- Pivot for the release lever of a truck coupling; it also holds up the rear of a cover plate.
- It screws upward into a cast steel boss, 34 mm across at its face, tapped 1/2-20 UNF for 30 mm. The boss yields at about 750 MPa.
- On it, from the boss down: lever 7.94 mm, cover 6.35 mm, washer 3 mm. Lever and cover have 16.3 mm holes, the washer 17 mm.
- The lever swings 18° and must stay free when caked with dirt: 1 to 4 mm of play in the stack.
- Side load from the lever: about 560 N.
- Must not work loose on the road, and must come out with a common spanner.
- Head no more than 40 mm below the boss.
- 4,000 a year, in salt and water.

The stack is 17.3 mm, so a 20.2 mm shoulder leaves 2.9 mm of play however hard the bolt is tightened. That is why it has a shoulder: a plain bolt would either clamp the lever or stay loose.

The shoulder is 15.875 mm in diameter and seats on the boss round the 12.7 mm thread. At 108 N m the preload is about 108 / (0.2 × 0.0127) = 42.5 kN. On a ring of 71 mm² that is 600 MPa, under the boss's yield. Threadlocker backs it up.

An 11 mm relief, 3 mm long, lets the shoulder come down fully. It is also the weakest section: 42,500 / 95 = 447 MPa. That asks for 42CrMo4, hardened.

The bolt is turned from 22.2 mm hexagon bar, so the head needs no milling, and zinc plated. The end is chamfered 1.5 mm to start the thread from below.

The part in OpenSCAD (millimetres):

```openscad
/*
Shoulder bolt, thread up as fitted. z = 0 is where the shoulder meets the head; the boss's face is at z = 20.2.
*/

$fn = 96;

SHOULDER_D = 15.875;
SHOULDER_L = 20.2;
THREAD_D = 12.7;
THREAD_L = 24;
RELIEF_D = 11;
RELIEF_L = 3;
HEX = 22.225;
HEX_T = 10;
BOLT_CHAMFER = 1.5;

module head() {
    translate([0, 0, -HEX_T])
        cylinder(d = HEX / cos(30), h = HEX_T, $fn = 6);
}

// Shoulder, relief and thread, rooted halfway into the head
module shank() {
    relief_top = SHOULDER_L + RELIEF_L;
    top = SHOULDER_L + THREAD_L;

    rotate_extrude()
        polygon([
            [0, -HEX_T / 2],
            [SHOULDER_D / 2, -HEX_T / 2],
            [SHOULDER_D / 2, SHOULDER_L],
            [RELIEF_D / 2, SHOULDER_L],
            [RELIEF_D / 2, relief_top],
            [THREAD_D / 2, relief_top],
            [THREAD_D / 2, top - BOLT_CHAMFER],
            [THREAD_D / 2 - BOLT_CHAMFER, top],
            [0, top]
        ]);
}

module bolt() {
    union() {
        head();
        shank();
    }
}

bolt();
```
